- Carries the connector through which a moving carriage gets its power, beside a corner post.
- Datum: the connector's seat, and the post's outer corner nearest the carriage.
- Post: 80 mm square. The face toward the carriage has an upright 8 mm groove, 20 mm in from the corner, for M8 nuts.
- Connector: 62 mm along the aisle by 76 across, 0.9 kg. Its centre is 35 mm out past the corner along the aisle, and 31 mm back from the grooved face's plane.
- It has two M5 threads in its base, 22 mm either side of the centre along the aisle. A 28 mm cable gland hangs 24 mm below it. The hose to the carriage leaves its top, 168 mm above the seat.
- The carriage passes 21 mm in front of the grooved face, but only 6 mm from 55 mm in from the corner.
- Someone may tug the hose with 200 N.
- 120 a year.

The connector stands beside the post, but the only groove to hold it is round the corner. So one piece of 6.35 mm S235, laser-cut and folded once, does both: an upright web lies on the grooved face and runs out past the corner, and a shelf folds back from its top.

The shelf starts 3 mm clear of the post, since the post would be in its way. It is 67 long, enough for the connector, with a 29 mm hole for the gland and two of 5.5 for its screws. The web's part on the post ends 16 mm below the seat, clear of the fold.

A 200 N tug straight down bends the fold with 200 × 34 = 6.8 N m, about 15 MPa. A sideways tug at the connector's top is far worse: 200 × 170 = 34 N m, about 76 MPa in the fold. Along the aisle it makes 200 × 223 = 45 N m about the middle of the two M8 screws 40 apart, or up to 1.2 kN on a screw, which they bear.

Away from the carriage, it bends the shelf across its three holes, where only 27 mm of width is left: about 190 MPa, while S235 yields at 235. This sets the sheet's thickness, since 4.76 mm would take about 330 MPa there, and bend for good.

Web and screw heads take 11 of the 21 mm before the carriage. Zinc keeps off rust.

CAD program (OpenSCAD, mm):

```openscad
// Plug ledge. Its z stands upright, its x points away from the carriage, and its y runs along the aisle, from the connector toward the post.
//
// The connector's seat is at z = 1420, and the post's corner at x = 489, y = -500.

$fn = 96;
eps = 0.01;

PLATE = 6.35;  // the shelf is weakest across its three holes
CLEAR_5 = 5.5;
CLEAR_8 = 9;
GRID = 40;
PAIR = [-GRID / 2, GRID / 2];
POST = 80;
POST_X = 460;
POST_Y = 529;
FRAME_X = POST_X + POST / 2;
BAY_Y = POST_Y - POST / 2;
POST_GROOVES = [for (d = PAIR) POST_X + d];
PLUG_BOX_Y = 520;
PLUG_BOX_Z = 1420;
GLAND_D = 28;
LEDGE_END = 560;
LEDGE_FOOT = PLUG_BOX_Z - 95;
LEDGE_SCREWS = [PLUG_BOX_Z - 75, PLUG_BOX_Z - 35];
PLUG_BOX_X = 535;
PLUG_BOX_HOLES = [-22, 22];
WEB_TOP = PLUG_BOX_Z - 16;

function arc(center, r, from, to, steps = 24) =
    [for (i = [0:steps])
        let (a = from + (to - from) * i / steps)
        center + r * [cos(a), sin(a)]];

// Sheet of thickness t, bent from upright to level with this inside radius, from y0 to y1.
module folded(t, radius, y0, y1) {
    center = [BAY_Y + radius, PLUG_BOX_Z - t - radius];
    low = WEB_TOP - t;  // reaches into the web
    translate([0, y1, 0])
        rotate([90, 0, 0])
            linear_extrude(y1 - y0)
                polygon(concat(
                    [[BAY_Y - t, low]],
                    arc(center, radius + t, 180, 90),
                    [[LEDGE_END, PLUG_BOX_Z], [LEDGE_END, PLUG_BOX_Z - t]],
                    arc(center, radius, 90, 180),
                    [[BAY_Y, low]]
                ));
}

module web() {
    translate([BAY_Y - PLATE, 0, 0])
        rotate([90, 0, 90])
            linear_extrude(PLATE)
                polygon([
                    [-570, WEB_TOP],
                    [-570, PLUG_BOX_Z - 28],
                    [-FRAME_X, LEDGE_FOOT],
                    [-464, LEDGE_FOOT],
                    [-464, WEB_TOP]
                ]);
}

// A hole through the plate, upward from its low face.
module drill(d) {
    translate([0, 0, -eps])
        cylinder(d = d, h = PLATE + 2 * eps);
}

difference() {
    union() {
        folded(PLATE, PLATE, -570, -FRAME_X - 3);
        web();
    }

    for (z = LEDGE_SCREWS)
        translate([BAY_Y - PLATE, -POST_GROOVES[1], z])
            rotate([0, 90, 0])
                drill(CLEAR_8);

    translate([PLUG_BOX_Y, -PLUG_BOX_X, PLUG_BOX_Z - PLATE]) {
        drill(GLAND_D + 1);
        for (a = PLUG_BOX_HOLES)
            translate([0, a, 0])
                drill(CLEAR_5);
    }
}
```
